Design the driven half of a split yoke for a small camera head that may hang upside down. Datum: pan axis; x backwards, y outwards from the split, z up from the pan servo's tabs.

- Pan servo: case x −16.6 to 6, half-width 6 to 6.2, z −7 to 15.4. Tabs 2.5 mm thick and 12 mm wide lie below z 0, from x −21.4 to 10.8.
- Opposite half: meets yours at y 0. It has 2.3 mm holes at x −19.9 and 9.3, z 6.5, with head seats 3 mm from the split and sockets 3.7 mm wide, 1.2 mm deep, facing you.
- Tilt horn, held still: axis x −27.8, z 26. The 1.5 mm arm starts at y 17 and runs back 12 mm to a 4 mm round end, with 1 mm holes at 6.3 and 10.3 mm. Its 7 mm hub reaches in to y 14.1.
- The tilt servo swings inside y 13.6.

Tilt stalls at 0.118 N m. Indoors; 100,000 a year.

Everything this half holds can be reached along the tilt axis, so I mould it in PA6 in a two-plate tool drawn that way.

The half cradle sits on the tabs. Its pocket is 6.2 mm deep for the widest case, with crush ribs for narrower ones. Two claws reach 1.8 mm under the tab's edge with 0.05 mm of play, so the head stays on when inverted.

A wing slopes out to a 2 mm cheek, whose inner face at y 15 clears the tilt servo by 1.4 mm. Outside, a 1.8 mm high rim surrounds the horn. At stall the arm's end pushes with 0.118 / 0.012 = 10 N. Rim and hub hole taper by 4° to 0.03 mm of play, and two screws from inside draw the horn down into them.

At the split, two 3.4 mm spigots, 0.9 mm high, enter the sockets with 0.3 mm to spare at the tip, so the seam closes first. Their 1.6 mm pilots take 2 x 8 tapping screws.

The part in CadQuery (millimetres):

```python
"""Drive frame."""

from math import acos, atan2, cos, degrees, hypot, radians, sin, tan
import cadquery as cq

DRAFT = 1
SLOPE = tan(radians(DRAFT))
EDGE_R, ROOT_R, CREASE_R = 0.4, 0.4, 1
LEAD_IN = 0.3
EJECTOR_D, SMALL_EJECTOR_D, EJECTOR_DEPTH = 2.8, 2, 0.1
BRACKET_PILOT = 1.6
ARM_CLEAR, ARM_RECESS = 1.6, 3.1
CASE_L = 22.6
CASE_W = 12
CASE_END = 6  # output axis to the nearer end
CASE_MID = CASE_END - CASE_L / 2
CASE_SCREW_PITCH = (20, 9.4)
TAB_T = 2.5
HUB_D = 7
HORN_PITCH = 2
HORN_PLAY = 0.15
ARM_L = 12
ARM_END_D = 4
ARM_FIRST_HOLE = 4.3
CRADLE_L, CRADLE_HALF_W, CRADLE_H, CRADLE_R = 36, 9.6, 9.8, 1.6
CRADLE_FRONT, CRADLE_REAR = CASE_MID - CRADLE_L / 2, CASE_MID + CRADLE_L / 2
FRAME_T, CHEEK_Y, DECK_Y = 2, 17, 11.6
CHEEK_IN = CHEEK_Y - FRAME_T
LEDGE_Y, LEDGE_Z = DECK_Y + FRAME_T / 2, CRADLE_H - FRAME_T
TILT_X, TILT_Z = -27.8, 26
TIP_R, THROAT_R = 5.1, 1.2
KNEE, KNEE_R = (-13, 29.3), 3
WINDOW_FRONT, WINDOW_BOTTOM, WINDOW_TOP, WINDOW_TIP, WINDOW_R = -17.9, 13, 22.4, -1, 0.9
BEVEL_L, BEVEL_H = 2.5, 1.5
GUSSET_PITCH, GUSSET_T, GUSSET_H = 14.8, 1.3, 2.6
LIP_T, TAB_SLOT_L, TAB_SLOT_H, CRADLE_WALL = 0.9, 32.8, 2.9, 1.7
POCKET_L, POCKET_Y = CASE_L + 0.3, CASE_W / 2 + 0.2  # for an SG90 case, which is 12 to 12.4 wide
CRUSH_RIB_W, CRUSH = 0.8, 0.03  # ribs on the pocket's sides press on the case's corner posts; a wider case flattens them
CLAW_W, CLAW_T, CLAW_REACH, CLAW_BEVEL, TAB_PLAY = 3, 1.2, 2, 1, 0.05  # the claws keep the head on the pan servo, whichever way up it is mounted
CLAW_H, CLAW_Y = TAB_T + TAB_PLAY + CLAW_T, POCKET_Y + CLAW_T
FRAME_SCREW_PITCH, FRAME_SCREW_Z = 29.2, 6.5
FRAME_PILOT_DEPTH = 7.5
SPIGOT_D = 3.4
SPIGOT_H = 0.9
FRAME_SCREWS = [(CASE_MID + side * FRAME_SCREW_PITCH / 2, FRAME_SCREW_Z) for side in (-1, 1)]
CHEEK_EJECTORS = [(-20.4, 17.5), (-13, 25.6), (0.3, 15.5)]
POCKET_EJECTOR_PITCH = 15
RIM_T, RIM_H = 0.7, 1.8
HORN_SEAT_PLAY, HORN_SEAT_DRAFT = 0.03, 4  # rim and hub hole narrow to this play where the tilt horn seats
ARM_SCREW_HOLES = [ARM_FIRST_HOLE + k * HORN_PITCH for k in (1, 3)]
ARM_SCREW_SINK = 0.6


def polar(radius, angle):
    return radius * cos(radians(angle)), radius * sin(radians(angle))


def across(y):
    """The plane of a side view at y; its normal points to -y."""
    return cq.Plane((0, y, 0), (1, 0, 0), (0, -1, 0))


def rounded(wire, radius, points):
    """The flat wire with its corners at these points filleted."""
    face = cq.Face.makeFromWires(wire)
    corners = [min(face.Vertices(), key=lambda v: (v.Center() - cq.Vector(*point)).Length) for point in points]
    return face.fillet2D(radius, corners).outerWire()


def drafted(wire, y, depth, draft=DRAFT):
    """A side view's wire, extruded from y towards -y; it narrows by the draft angle."""
    end = wire.offset2D(-abs(depth) * tan(radians(draft)), "intersection")[0]
    solid = cq.Solid.makeLoft([wire, end.moved(cq.Location((0, 0, depth)))])
    return cq.Workplane(obj=solid.moved(cq.Location(across(y))))


def touch_angle(centre, radius, point, side):
    """Where a line from the point touches the circle, as an angle about its centre."""
    dx, dy = point[0] - centre[0], point[1] - centre[1]
    return degrees(atan2(dy, dx)) + side * degrees(acos(radius / hypot(dx, dy)))


def on_circle(centre, radius, angle):
    return tuple(c + p for c, p in zip(centre, polar(radius, angle)))


def teardrop(grow=0.0):
    """The tilt horn's outline, in its place in the side view."""
    hub, end = HUB_D / 2 + grow, ARM_END_D / 2 + grow
    angle = degrees(acos((hub - end) / ARM_L))
    outline = (
        cq.Workplane()
        .moveTo(*polar(hub, angle))
        .threePointArc((-hub, 0), polar(hub, -angle))
        .lineTo(*on_circle((ARM_L, 0), end, -angle))
        .threePointArc((ARM_L + end, 0), on_circle((ARM_L, 0), end, angle))
        .close()
    )
    return outline.val().moved(cq.Location((TILT_X, TILT_Z, 0)))


def frame_outline():
    tip = (TILT_X, TILT_Z)
    throat = (CRADLE_FRONT, TILT_Z - TIP_R)
    outline = (
        cq.Workplane()
        .moveTo(*on_circle(tip, TIP_R, touch_angle(tip, TIP_R, KNEE, 1)))
        .threePointArc(on_circle(tip, TIP_R, 180), on_circle(tip, TIP_R, 270))
        .lineTo(*throat)
        .lineTo(CRADLE_FRONT, 0)
        .lineTo(CRADLE_REAR, 0)
        .lineTo(CRADLE_REAR, CRADLE_H)
        .lineTo(*KNEE)
        .close()
        .val()
    )
    outline = rounded(outline, CRADLE_R, [(CRADLE_FRONT, 0), (CRADLE_REAR, 0)])
    outline = rounded(outline, THROAT_R, [throat])
    return rounded(outline, KNEE_R, [KNEE])


def frame_hollow():
    """What is taken from a half cradle on the servo's side."""
    case = cq.Workplane().center(CASE_MID, (CRADLE_H - CLAW_H) / 2).rect(POCKET_L, CLAW_H + CRADLE_H + 2).val()
    hollow = drafted(case, -POCKET_Y, -POCKET_Y, -DRAFT).faces("<Y").edges("<X or >X").fillet(ROOT_R)
    # Crush ribs, which the coring leaves standing on the lip and on the ledge
    rib = (
        cq.Workplane()
        .polyline([(-CRUSH_RIB_W / 2, -POCKET_Y), (CRUSH_RIB_W / 2, -POCKET_Y), (0, CRUSH - CASE_W / 2)])
        .close()
        .extrude(CRADLE_H + 2, both=True)
    )
    for side in (-1, 1):
        hollow = hollow.cut(rib.translate((CASE_MID + side * CASE_SCREW_PITCH[0] / 2, 0, 0)))
    slot, core = TAB_SLOT_L / 2, CASE_L / 2 - ROOT_R
    pocket = [
        (CASE_MID - slot, LIP_T),
        (CASE_MID + slot, LIP_T),
        (CASE_MID + slot, LIP_T + TAB_SLOT_H),
        (CASE_MID + core, LIP_T + TAB_SLOT_H),
        (CASE_MID + core, LEDGE_Z),
        (CASE_MID - core, LEDGE_Z),
        (CASE_MID - core, LIP_T + TAB_SLOT_H),
        (CASE_MID - slot, LIP_T + TAB_SLOT_H),
    ]
    outline = rounded(cq.Wire.makePolygon(pocket, close=True), ROOT_R, pocket)
    hollow = hollow.union(drafted(outline, 0, CRADLE_HALF_W - CRADLE_WALL))
    # Four ejectors push the cradle off its core, the outer two right under the frame screws' pins
    ejectors = (
        cq.Workplane(across(CRADLE_WALL - CRADLE_HALF_W))
        .pushPoints([(x, LIP_T + TAB_SLOT_H / 2) for x, _ in FRAME_SCREWS])
        .circle(SMALL_EJECTOR_D / 2)
        .pushPoints([(CASE_MID + side * POCKET_EJECTOR_PITCH / 2, (LIP_T + LEDGE_Z) / 2) for side in (-1, 1)])
        .circle(EJECTOR_D / 2)
        .extrude(EJECTOR_DEPTH)
    )
    # Bevel under the pan lead
    fall = BEVEL_H / BEVEL_L
    bevel = [(CRADLE_REAR - BEVEL_L - 1, CRADLE_H + fall), (CRADLE_REAR + 1, CRADLE_H - BEVEL_H - fall), (CRADLE_REAR + 1, CRADLE_H + fall)]
    return hollow.union(ejectors).union(drafted(cq.Wire.makePolygon(bevel, close=True), 0, DECK_Y))


def frame_claws():
    """Under each end of the half cradle: a flat seat on the servo's tab, a wall past its edge, and a lip beneath it."""
    tip, lip = CLAW_REACH - POCKET_Y, -TAB_T - TAB_PLAY
    block = cq.Workplane().center(CASE_MID, (LIP_T / 2 - CLAW_H) / 2).rect(POCKET_L + 2 * CLAW_W, CLAW_H + LIP_T / 2).val()
    mouth = (
        cq.Workplane("YZ")
        .polyline([
            (0, 0),
            (-POCKET_Y, 0),
            (-POCKET_Y, lip),
            (tip - LEAD_IN, lip - (CLAW_REACH - LEAD_IN) * SLOPE),
            (tip, lip - CLAW_REACH * SLOPE - LEAD_IN),
            (tip, -CLAW_H - 1),
            (0, -CLAW_H - 1),
        ])
        .close()
        .extrude(CRADLE_L, both=True)
    )
    gap = cq.Workplane().center(CASE_MID, 0).rect(POCKET_L, CRADLE_H).val()
    return (
        drafted(block, 0, CLAW_Y)
        .faces("<Y").edges("<Z").chamfer(CLAW_BEVEL)
        .cut(mouth)
        .cut(drafted(gap, ROOT_R - POCKET_Y, CLAW_Y, -DRAFT))
    )


def frame_half():
    """Half cradle, wing and cheek on the -y side, as both frames have them."""
    low, high = -1, TILT_Z + TIP_R + 1
    rise = (KNEE[1] - CRADLE_H) / (CRADLE_REAR - KNEE[0])
    # The section from the front: seam, deck, wing and cheek
    creases = [(-DECK_Y, CRADLE_H), (-CHEEK_IN, CRADLE_H + CHEEK_IN - DECK_Y)]
    wing = [(-CHEEK_Y, LEDGE_Z + CHEEK_Y - LEDGE_Y), (-LEDGE_Y, LEDGE_Z), (-CRADLE_HALF_W, LEDGE_Z - (LEDGE_Y - CRADLE_HALF_W) * SLOPE)]
    section = cq.Wire.makePolygon(
        [(0, low), (0, CRADLE_H - DECK_Y * SLOPE), *creases, (-CHEEK_IN, high), (-CHEEK_Y, high), *wing, (-CRADLE_HALF_W, low)],
        close=True,
    )
    section = cq.Sketch().face(rounded(section, CREASE_R, creases))
    window = [
        (WINDOW_FRONT, WINDOW_BOTTOM),
        (WINDOW_TIP, WINDOW_BOTTOM),
        (WINDOW_TIP - (WINDOW_TOP - WINDOW_BOTTOM) / rise, WINDOW_TOP),
        (WINDOW_FRONT, WINDOW_TOP),
    ]
    opening = rounded(cq.Wire.makePolygon(window, close=True), WINDOW_R, window)
    half = (
        drafted(frame_outline(), 0, CHEEK_Y + 1)
        .intersect(cq.Workplane("YZ").placeSketch(section).extrude(CRADLE_L, both=True))
        .cut(drafted(opening, -CHEEK_Y, -2 * FRAME_T))
    )
    # Outer edges are rounded; the inner ones lie on the parting line
    cheek = half.faces("<Y").edges("not <Z")
    side = half.faces(cq.selectors.NearestToPointSelector((CASE_MID, -CRADLE_HALF_W, LEDGE_Z / 2))).edges("not >Z")
    half = half.newObject(cheek.vals() + side.vals()).fillet(EDGE_R)
    half = half.union(frame_claws()).cut(frame_hollow())
    for x in (CASE_MID - GUSSET_PITCH / 2, CASE_MID + GUSSET_PITCH / 2):
        gusset = (
            cq.Workplane("YZ", origin=(x, 0, 0))
            .polyline([(-CRADLE_HALF_W, LEDGE_Z - GUSSET_H), (-CRADLE_HALF_W, LEDGE_Z), (-LEDGE_Y, LEDGE_Z)])
            .close()
            .extrude(GUSSET_T / 2, both=True)
        )
        half = half.union(gusset)
    ejectors = cq.Workplane(across(-CHEEK_IN)).pushPoints(CHEEK_EJECTORS).circle(EJECTOR_D / 2).extrude(EJECTOR_DEPTH)
    return half.cut(ejectors)


frame = frame_half().mirror("XZ")

# Rim round the tilt horn, and the hole for its hub; two screws draw the horn down into the rim's taper, which takes the torque
rim = cq.Workplane(across(CHEEK_Y)).placeSketch(cq.Sketch().face(teardrop(HORN_PLAY + RIM_T))).extrude(-RIM_H)
frame = (
    frame.union(rim)
    .cut(drafted(teardrop(HORN_SEAT_PLAY), CHEEK_Y, -RIM_H, -HORN_SEAT_DRAFT))
    .faces(">Y").edges().fillet(RIM_T / 3)
)
seat = HUB_D / 2 + HORN_SEAT_PLAY
hub_hole = cq.Solid.makeCone(
    seat, seat + FRAME_T * tan(radians(HORN_SEAT_DRAFT)), FRAME_T, cq.Vector(TILT_X, CHEEK_Y, TILT_Z), cq.Vector(0, -1, 0)
)
frame = (
    frame.cut(cq.Workplane(obj=hub_hole))
    .copyWorkplane(cq.Workplane(across(CHEEK_IN)))
    .pushPoints([(TILT_X + x, TILT_Z) for x in ARM_SCREW_HOLES])
    .cboreHole(ARM_CLEAR, ARM_RECESS, ARM_SCREW_SINK, FRAME_T)
)

# Spigots locate the idler frame; the frame screws cut their thread in them
frame = frame.union(cq.Workplane(across(0)).pushPoints(FRAME_SCREWS).circle(SPIGOT_D / 2).extrude(SPIGOT_H))
lean = FRAME_PILOT_DEPTH / 2 * tan(radians(DRAFT / 2))
for x, z in FRAME_SCREWS:
    pilot = cq.Solid.makeCone(
        BRACKET_PILOT / 2 + lean, BRACKET_PILOT / 2 - lean, FRAME_PILOT_DEPTH, cq.Vector(x, -SPIGOT_H, z), cq.Vector(0, 1, 0)
    )
    frame = frame.cut(cq.Workplane(obj=pilot))
frame = frame.faces("<Y").edges().chamfer(LEAD_IN)

result = frame
```
